This piece links a leg of a C-shaped lifting frame to the frame's central neck; there is one on each side, so 60 a year.

Take x from the centre plane and z from the floor. The leg is a 60 x 30 mm tube, 60 mm fore and aft, with its axis at x 175. Its top is cut at 22.5 degrees through z 392. The neck is 60 mm fore and aft, in line with the leg, and its side face is at x 20. It has a 12 mm air hole at z 547, because the whole frame is a vacuum reserve and your piece must pass air and stay tight.

In the worst position the leg hands over up to 800 N m about the x axis. Expect 250,000 such lifts.

From the leg's top to the air hole the line rises 155 mm in 155 mm, so a straight tube at 45 degrees does the job with two saw cuts. Its axis is 219 mm long. One end is mitred 22.5 degrees to meet the leg, the other 45 degrees to lie on the neck.

I keep the leg's 60 x 30 mm outline so the mitre closes all round, and choose S355 with a 4 mm wall. At this slope 800 N m splits into 566 N m of bending and 566 N m of twist. That gives about 64 MPa of bending and 49 MPa of shear in the plain tube.

The mitre racks the section and is the weak spot. Racking stress goes with 1/t², so 3 mm would raise it up to 1.8 times. The joint's fatigue life still has to be tested.

The model, in CadQuery:

```python
"""Shoulder, drawn along its own axis: the origin is the middle of the leg's mitred top, z runs up the tube to the neck, and y fore and aft."""

from math import cos, radians, tan
import cadquery as cq

TUBE_W, TUBE_H, TUBE_WALL, TUBE_R = 30, 60, 4, 5
SPINE_W = 40
ARM_X = 175
SLOPE = 45
SPINE_SIDE = SPINE_W / 2


def bar(w, h, r, length, over):
    return (
        cq.Workplane("XY", origin=(0, 0, -over))
        .rect(w, h)
        .extrude(length + 2 * over)
        .edges("|Z")
        .fillet(r)
    )


def saw(length, start, end, over=50):
    """Stock along z, from 0 to its length, with both ends mitred."""
    tube = bar(TUBE_W, TUBE_H, TUBE_R, length, over).cut(
        bar(TUBE_W - 2 * TUBE_WALL, TUBE_H - 2 * TUBE_WALL, TUBE_R - TUBE_WALL, length, over)
    )
    x = TUBE_W
    low, high = x * tan(radians(start)), x * tan(radians(end))
    side = (
        cq.Workplane("XZ")
        .polyline([(-x, -low), (x, low), (x, length + high), (-x, length - high)])
        .close()
        .extrude(TUBE_H, both=True)
    )
    return tube.intersect(side)


result = saw((ARM_X - SPINE_SIDE) / cos(radians(SLOPE)), -SLOPE / 2, SLOPE)
```
